The hatch over a robot's battery is closed by a cover that also carries the water inlet. The rim below measures 422 x 232 mm outside. A soft foam gasket, stuck to the cover's underside, closes on it, and 4 mm spacers round the knobs' studs set its squeeze. Taking the rim's centre as datum, hand knobs with M5 studs go down at ±203.5 mm lengthwise and ±80 mm across. The inlet stands 31 mm forward on the centre line: an M12 stud, with four M4 screws at ±25 mm around it. A folded frame, 388 x 198 mm, is bonded beneath with a 4 mm plate clamped under it; they take the inlet's 17 N m to within 9.5 mm of the knobs' axes. People lift it off by hand, outdoors, and the robot's weight is tight. 100 a year.

The frame underneath carries the moment nearly to the knobs. The sheet has to shed water, cover the gasket, take scuffs and bridge the last 7.5 mm, from the frame's flat to each knob's 12 mm foot. Acting across the cover, the moment puts 17 N m / (2 x 0.16 m) = 53 N on a knob, and the gasket's push adds about as much. The sheet is held over 12 mm at the foot and, spreading at 45 degrees, over 27 mm at the frame. These 39 mm share 106 x 7.5 = 795 N mm. In 0.8 mm that is 191 MPa on average, against a yield of 205. It holds, with little to spare: the narrow end at the foot may yield slightly first, and the frame's end then takes the rest. So it can be thin and flat: 0.8 mm stainless 304, laser-cut and polished. It weighs about 0.6 kg and has no coat to chip where knobs and hands rub.

Its outline is the rim's, 422 x 232 mm, so the gasket is covered to its outer edge and nothing overhangs to catch a hose. The corners are rounded at 3 mm.

The holes are plain clearances: 5.5 mm for the knobs, 12.5 mm for the inlet's stud and 4.5 mm for the four screws round it. I put no folds on the edge. The frame keeps the sheet flat, and a flange would have to pass outside the rim. But hands lift the cover by this bare edge, and left as the laser cuts it, it can slice a finger. So all cut edges are broken by 0.2 mm, on both faces, before the sheet is polished; 0.4 mm of the thickness stays square between.

The part in FreeCAD (millimetres):

```python
"""Lid. The rim's centre is at x = 3, y = 0; forward is -x, and the underside lies on z = 0."""

import FreeCAD as App
import Part
from FreeCAD import Vector

SIDES = (-1, 1)  # left, right
CLEAR = {3: 3.4, 4: 4.5, 5: 5.5, 6: 6.6, 8: 8.4, 12: 12.5}  # clearance holes
LID_X, LID_LONG, LID_WIDE, LID_T = 3, 422, 232, 0.8
THIN_BREAK = 0.2  # on all cut edges, both faces: hands lift the lid by its edge
BAR_W = 15
END_BAR_X = (LID_LONG - BAR_W) / 2
KNOB_Y = 80
RISER_X = -28
RISER_SCREW = 25
STUD_D = 12
KNOBS = [(LID_X + a * END_BAR_X, b * KNOB_Y) for a in SIDES for b in SIDES]
RISER_SCREWS = [(RISER_X + a * RISER_SCREW, b * RISER_SCREW) for a in SIDES for b in SIDES]


def riser_holes():
    holes = [Part.makeCylinder(CLEAR[4] / 2, LID_T, Vector(x, y, 0)) for x, y in RISER_SCREWS]
    holes.append(Part.makeCylinder(CLEAR[STUD_D] / 2, LID_T, Vector(RISER_X, 0, 0)))
    return holes


lid = Part.makeBox(LID_LONG, LID_WIDE, LID_T, Vector(LID_X - LID_LONG / 2, -LID_WIDE / 2, 0))
lid = lid.makeFillet(3, [e for e in lid.Edges if abs(e.Length - LID_T) < 1e-6])
knob_holes = [Part.makeCylinder(CLEAR[5] / 2, LID_T, Vector(x, y, 0)) for x, y in KNOBS]
lid = lid.cut(knob_holes + riser_holes())
rims = [e for e in lid.Edges if abs(e.CenterOfMass.z - LID_T / 2) > LID_T / 4]
lid = lid.makeChamfer(THIN_BREAK, rims)

result = lid
Part.show(result)
```
